Cables pass through the middle of this robot joint, inside a motor shaft that spins at 4800 rpm. Design the tube that shields them and turns slowly with the output. z counts from the joint's seam, positive toward the motor.

- Gear cup, bearing and output part are stacked from z = −9.5 down, all with 20 mm bores, and need centring to z = −30. Eight M5 screws on a 30 mm circle clamp the stack from the motor's side. Four 3 mm spring pins between them end flush at z = −9.5.
- Motor shaft: 14 mm bore.
- Grease seal for a 13 mm shaft, fixed to the fast side, runs on the tube from z = 6.5 to 9.5.
- Encoder ring: thread M13 × 0.5 and a pilot, against the tube's end at z = 64.3.
- Cables and their plugs need an 11 mm bore.

Screws are tightened to 9 N m. 800 pieces a year.

Between an 11 mm bore and a 14 mm shaft there is room for a wall of barely 1 mm. That wall must also bear a seal lip passing at π × 0.013 × 80 = 3.3 m/s. Aluminium would wear there, so the tube is 42CrMo4, turned, and ground where the seal runs.

It is 12.95 mm outside, which leaves 0.5 mm all round to the fast shaft. The same diameter runs on to the end, where the encoder's thread and pilot go, so the ring slides on from the motor's side.

The other end is a pilot of 19.97 mm, 20.5 mm long, which lines up the whole stack. Between them stands a flange, 40 mm across and 2 mm thick. It is the common washer of the eight screws. It has holes only for these, so it also covers the spring pins and keeps them from working out.

The part in build123d (millimetres):

```python
"""Large centre tube. Centres flexspline, bearing and cup, is their washer, runs in the grease seal, guards the cables and carries the output encoder's ring."""

from types import SimpleNamespace
from build123d import *

MODULE = dict(
    name=("Large", "Small"),
    tube=(100, 80),  # outside of the links at the joint
    band=(21, 17),  # width of the green band
    bore=(90, 70),  # seat of the module in both links
    link_screw=(4, 3),  # radial screws on each side of the seam, under the band; at 3 and 1.3 N m they draw the link onto its seat
    link_screw_z=(5.8, 4.8),
    link_screw_angles=(tuple(range(45, 316, 30)), (45, 90, 150, 210, 270, 315)),  # the wide gap leaves a driver room beside the link's tube
    gear=(25, 17),  # strain wave cup set
    ratio=(160, 100),
    gear_torque=(87, 24),
    pitch_d=(63.5, 43.2),
    spline_z=(9.5, 8),  # seat of the circular spline
    spline_w=(10, 6.5),
    spline_screws=(12, 6),
    spline_screw_l=(25, 20),
    o_ring=(68, 48),
    boss_d=(40, 30),  # output boss of the flexspline
    boss_t=(3, 2),
    boss_bore=(20, 14),
    boss_circle=(30, 22),
    boss_screws=(8, 6),
    boss_screw=(5, 4),  # class 12.9, at 9 and 4.5 N m
    boss_screw_l=(30, 20),
    boss_pin_l=(24, 16),  # a spring pin behind every second screw, through flexspline, bearing and cup
    nose_d=(76, 56),  # gear housing's nose and crossed roller bearing
    nose_bore=(65, 45),
    roller_d=(58, 38),
    outer_t=(12, 6),
    inner_t=(13.5, 10),
    bearing_grip=(8.5, 6),  # the outer ring under its screws' heads
    bearing_screw_l=(16, 12),
    bearing_kn=(14, 5),
    cup_seat=(20, 16),  # output cup
    cup_d=(82, 63),
    cup_floor=(6, 4),  # at the wall, from where it thickens to the hub
    cup_hub=(11.5, 6.5),
    stator_d=(70, 50),  # frameless motor
    stack=(18, 8),
    stack_z=(26, 22),
    rotor_z=(24, 21),
    hub_z=(26, 21.5),  # the rotor's seat on its shaft begins clear of the front bearing
    coil=(4.5, 4),
    gap_d=(51, 35),
    rotor_bore=(40, 26),
    motor_torque=(0.81, 0.25),  # continuous; the large one is rated for the shut link
    motor_amps=(8, 2.4),  # r.m.s. at that torque: the windings give it up to full speed on 48 V
    brake_d=(64, 48),  # its magnet is an unbroken ring round the rear bearing, 16.5 x 4.5 or 8.5 x 6.5 in section, with 30 or 25 mm2 of coil
    brake_bore=(31, 31),
    brake_t=(9.5, 11),
    brake_torque=(1.1, 0.5),
    carrier_angles=((90, 238, 312), (75, 198, 312)),  # the screws of brake and board carrier
    notches=(dict(motor=6, brake=5), dict(motor=6, brake=3)),  # ways of the leads through the housing's rim; the small brake's leaves a wall to the next flute
    rated=(84, 17),  # the motor's torque through the gear, at 65 and 70 % efficiency
    peak=(157, 40),
    speed=(180, 200),
)
BAND_GROOVE = 1
BAND_STRETCH = 0.02
SLIDE = 0.05  # play of a pilot, off the shaft
LEAD_IN = 0.5
BOSS_Z = -12.5
WALL = 2
SHIELD_T = 2.5
CLAMP_T = 2
COIL_ROOM = 1
GREASE_SEAL = (13, 19, 3)
ROTOR_BEARING = (17, 19.9, 26, 5)  # 6803: bore, inner ring, outside, width
LIP_T = 0.8
REAR_WALL = 1.5
REAR_RIM = 5
WAVE_WASHER = (21.4, 25.6, 0.3, 1.4)
ROTOR_OVER = 4
CENTRE_TUBE_D, CENTRE_TUBE_BORE = GREASE_SEAL[0], 11
BRAKE_COLLAR = 1.5
BRAKE_PILOT = 1
DISC_HUB = (20.6, 23, 2.8)  # its nose, the sleeve that clears the encoder ring, and its length on the flats
CARRIER_T = 2.5
BOARD_BOSS = (6, 3)
RUNNING_GAP = 0.7
RING_LIP = 0.4
RING_THREAD = 1.8
RING_RUN_OUT = 0.8
RING_PILOT = 1
RING_SEAT = RING_THREAD + RING_RUN_OUT + RING_PILOT
TUBE_END = 0.8  # over the carrier's face
SHAFT_END = TUBE_END - RING_SEAT - RUNNING_GAP - RING_LIP


def module(i):
    m = SimpleNamespace(**{key: both[i] for key, both in MODULE.items()})
    m.seat = m.tube - 2 * BAND_GROOVE  # under the band
    m.band_bore = round(m.seat * (1 - BAND_STRETCH), 1)
    m.spline_d, m.spline_circle = m.bore - 2 * WALL, m.bore - 10
    m.bearing_circle = (m.nose_d + m.nose_bore) / 2
    m.shield_z = m.spline_z + m.spline_w
    m.motor_z = m.shield_z + SHIELD_T
    m.collar_z = m.motor_z + 2
    m.floor_z = BOSS_Z - m.inner_t
    m.front_bearing_z = m.shield_z + LIP_T
    m.coil_d = (m.gap_d + 2.6, m.stator_d - 4)
    m.trough_d = (m.coil_d[0] - 2 * COIL_ROOM, m.coil_d[1] + 2 * COIL_ROOM)
    m.trough_z, m.wall_z = m.stack_z - m.coil - COIL_ROOM, m.stack_z + m.stack + m.coil + COIL_ROOM
    m.rotor_end = m.rotor_z + m.stack + ROTOR_OVER
    m.rear_bearing_z = m.rotor_end + 1.6
    m.washer_z = m.rear_bearing_z + ROTOR_BEARING[3]
    m.rear_z = m.washer_z + WAVE_WASHER[3] + 1
    m.can_d, m.carrier_circle = m.brake_d + 2 * REAR_RIM, m.brake_d + REAR_RIM
    m.pocket_z = m.wall_z + REAR_WALL
    m.brake_z = m.pocket_z + 0.5
    m.brake_top = m.brake_z + m.brake_t
    m.carrier_z = m.brake_top - BRAKE_PILOT
    m.rim_z = m.carrier_z - BRAKE_COLLAR
    m.top_z = m.brake_top + CARRIER_T
    m.board_z = m.top_z + BOARD_BOSS[1]
    m.tube_end, m.shaft_end = m.top_z + TUBE_END, m.top_z + SHAFT_END
    m.disc_z = m.shaft_end - RING_SEAT - 0.4 - DISC_HUB[2]
    m.boss_pin_angles = [(2 * k + 0.5) * 360 / m.boss_screws for k in range(m.boss_screws // 2)]
    m.coil_r = (m.stator_d + m.gap_d) / 4
    return m


LARGE = module(0)
CLEAR = {2: 2.4, 2.5: 2.9, 3: 3.4, 4: 4.5, 5: 5.5, 6: 6.6, 8: 9, 12: 13.5}


def outline(corners):
    """The points (r, z) of a turned outline, from its corners (diameter, z) or (diameter, z, chamfer)."""
    points, out = [Vector(c[0] / 2, c[1]) for c in corners], []
    for i, (corner, p) in enumerate(zip(corners, points)):
        ends = [p + (points[k % len(points)] - p).normalized() * corner[2] for k in (i - 1, i + 1)] if len(corner) > 2 else [p]
        out += [(q.X, q.Y) for q in ends]
    return out


def section(corners):
    """The half section of a turned outline, ready to revolve about z."""
    return Face(Wire.make_polygon([(r, 0, z) for r, z in outline(corners)]))


def circle(d, z, angles):
    """Places on a bolt circle; a number of angles is evenly spaced from x."""
    angles = [360 * k / angles for k in range(angles)] if isinstance(angles, int) else angles
    return [Rot(0, 0, a) * Pos(d / 2, 0, z) for a in angles]


def centre_tube_outline(m):
    low, seat, top, pilot, d = m.floor_z - 4, BOSS_Z + m.boss_t, m.tube_end, m.boss_bore - 0.03, CENTRE_TUBE_D - SLIDE
    return [(CENTRE_TUBE_BORE, low, LEAD_IN), (pilot, low, LEAD_IN), (pilot, seat), (m.boss_d, seat, 0.3), (m.boss_d, seat + CLAMP_T, 0.3), (d, seat + CLAMP_T),
            (d, top, 0.3), (CENTRE_TUBE_BORE, top, 0.2)]


m = LARGE

with BuildPart() as tube:
    revolve(section(centre_tube_outline(m)), Axis.Z)
    with Locations(*circle(m.boss_circle, 0, m.boss_screws)):
        Hole(CLEAR[m.boss_screw] / 2)

result = tube.part
```
